- Clamps the outer ring of a crossed roller bearing in a robot's elbow and carries the shaft seal in front of it.
- Datum: front face of the housing, z forward. The bearing bore is 120 mm, and the outer ring ends at z = −3. That ring is split and must be pressed shut axially.
- Housing: eight M5 threads on a 138 mm circle; its face is about 166 mm across.
- Seal: 90 × 110 × 12, on a 90 mm shaft.
- The forearm's face, 142 mm across, turns past at z = 16. Its rim carries a zero mark that needs a partner here; at zero this mark stands midway between two of the threads.
- Tilting moment on the bearing: 500 N·m in a hard stop.
- Grease behind, dust in front.
- One per robot, 200 robots a year.

A split outer ring works only if the cap bears on the ring and nowhere else. The spigot therefore reaches 3 mm into the bore, while the rim stands 0.2 mm clear of the housing. The screws then press the ring shut without any fitting, and sealant fills the gap.

The cap is turned from hollow 6061 bar and then drilled. It is 158 mm across and its front lies at z = 14, which leaves 2 mm to the turning forearm. The same height holds the 12 mm seal, with a shoulder behind it that narrows to 104 mm.

In a hard stop the most loaded screw takes 4 × 500 / (8 × 0.138) = 1.8 kN, well within an M5. The heads are sunk in 10 mm counterbores so that nothing meets the forearm. A groove 2 mm wide and 0.5 mm deep on the front is the zero mark.

The part in FreeCAD (millimetres):

```python
"""J4 cap."""

import math
import FreeCAD as App
import Part
from FreeCAD import Vector


def circle(pcd, count, first=0):
    return spokes(pcd, *(first + 360 * k / count for k in range(count)))


def spokes(pcd, *angles):
    return tuple((pcd / 2 * math.cos(math.radians(a)), pcd / 2 * math.sin(math.radians(a))) for a in angles)


CLEARANCE = {3: 3.4, 4: 4.5, 5: 5.5, 6: 6.6, 8: 9, 10: 11, 12: 13.5, 16: 17.5}
COUNTERBORE = {3: 6.5, 4: 8, 5: 10, 6: 11, 8: 15, 10: 18, 12: 20, 16: 26}
WIDE_SLIP = 0.1  # taken off the diameter of a large spigot
MARK_W = 2  # width of the zero mark
J4_BEARING_D, J4_BEARING_WIDTH = 120, 16
CAP_GAP = 0.2  # under the rim of a crossed roller bearing's cap, so that the screws press the split outer ring shut
J4_SEAL_D, J4_SEAL_WIDTH = 110, 12
J4_FRONT = 180
J4_BEARING_X = J4_FRONT - 3 - J4_BEARING_WIDTH
J4_CAP_BOLTS = (5, 8, circle(138, 8, 22.5))  # size, grip (from the joint face to under the head), points
J4_CAP_D = 158
J4_CAP_T = 14


def half_section(profile):
    """The half section of a round piece from its corners (diameter, z) or (diameter, z, chamfer)."""
    points = chamfered(profile)
    return Part.Face(Part.makePolygon(points + points[:1]))


def chamfered(profile):
    """The corners of a profile as points on the XZ plane, with its chamfers cut."""
    spots, out = [Vector(p[0] / 2, 0, p[1]) for p in profile], []
    for k, (corner, p) in enumerate(zip(profile, spots)):
        if len(corner) > 2:
            for q in (spots[k - 1], spots[(k + 1) % len(spots)]):
                out.append(p + (q - p).normalize() * corner[2])
        else:
            out.append(p)
    return out


def oblong(z, x0, x1, y0, y1, radius):
    """A flat face at height z with rounded corners."""
    r, up = radius, Vector(0, 0, 1)
    return Part.Face(Part.Wire([
        Part.makeLine(Vector(x0 + r, y0, z), Vector(x1 - r, y0, z)),
        Part.makeCircle(r, Vector(x1 - r, y0 + r, z), up, 270, 360),
        Part.makeLine(Vector(x1, y0 + r, z), Vector(x1, y1 - r, z)),
        Part.makeCircle(r, Vector(x1 - r, y1 - r, z), up, 0, 90),
        Part.makeLine(Vector(x1 - r, y1, z), Vector(x0 + r, y1, z)),
        Part.makeCircle(r, Vector(x0 + r, y1 - r, z), up, 90, 180),
        Part.makeLine(Vector(x0, y1 - r, z), Vector(x0, y0 + r, z)),
        Part.makeCircle(r, Vector(x0 + r, y0 + r, z), up, 180, 270),
    ]))


def clear(shape, bolts, thickness):
    """Clearance holes above the joint face at z = 0, counterbored above the grip."""
    size, grip, points = bolts
    d, wide = CLEARANCE[size], COUNTERBORE[size]
    for x, y in points:
        hole = Part.makeCylinder(d / 2, thickness, Vector(x, y, 0))
        counterbore = Part.makeCylinder(wide / 2, thickness - grip, Vector(x, y, grip))
        shape = shape.cut(hole).cut(counterbore)
    return shape


def mark(shape, z, start, end, depth):
    """A zero mark, cut along x."""
    face = oblong(z, start - MARK_W / 2, end + MARK_W / 2, -MARK_W / 2, MARK_W / 2, MARK_W / 2 - 0.01)
    return shape.cut(face.extrude(Vector(0, 0, -depth)))


def seal_cap(d, thick, pilot, spigot, lip, seal_d, seal_width, play, gap=CAP_GAP):
    """The profile of a cap whose spigot clamps a bearing, with a lip seal in its face."""
    return [
        (lip, -spigot),
        (pilot - play, -spigot, 0.4),
        (pilot - play, gap),
        (d, gap),
        (d, thick, 1),
        (seal_d, thick, 0.5),
        (seal_d, thick - seal_width),
        (lip, thick - seal_width),
    ]


J4_CAP = seal_cap(J4_CAP_D, J4_CAP_T, J4_BEARING_D, J4_FRONT - J4_BEARING_X - J4_BEARING_WIDTH, 104, J4_SEAL_D, J4_SEAL_WIDTH, WIDE_SLIP)
J4_CAP_MARK = (J4_CAP_T, J4_SEAL_D / 2 + 4, J4_CAP_D / 2 + 1, 0.5)

cap = half_section(J4_CAP).revolve(Vector(0, 0, 0), Vector(0, 0, 1), 360)
cap = clear(cap, J4_CAP_BOLTS, J4_CAP_T)
cap = mark(cap, *J4_CAP_MARK)

result = cap
Part.show(result)
```
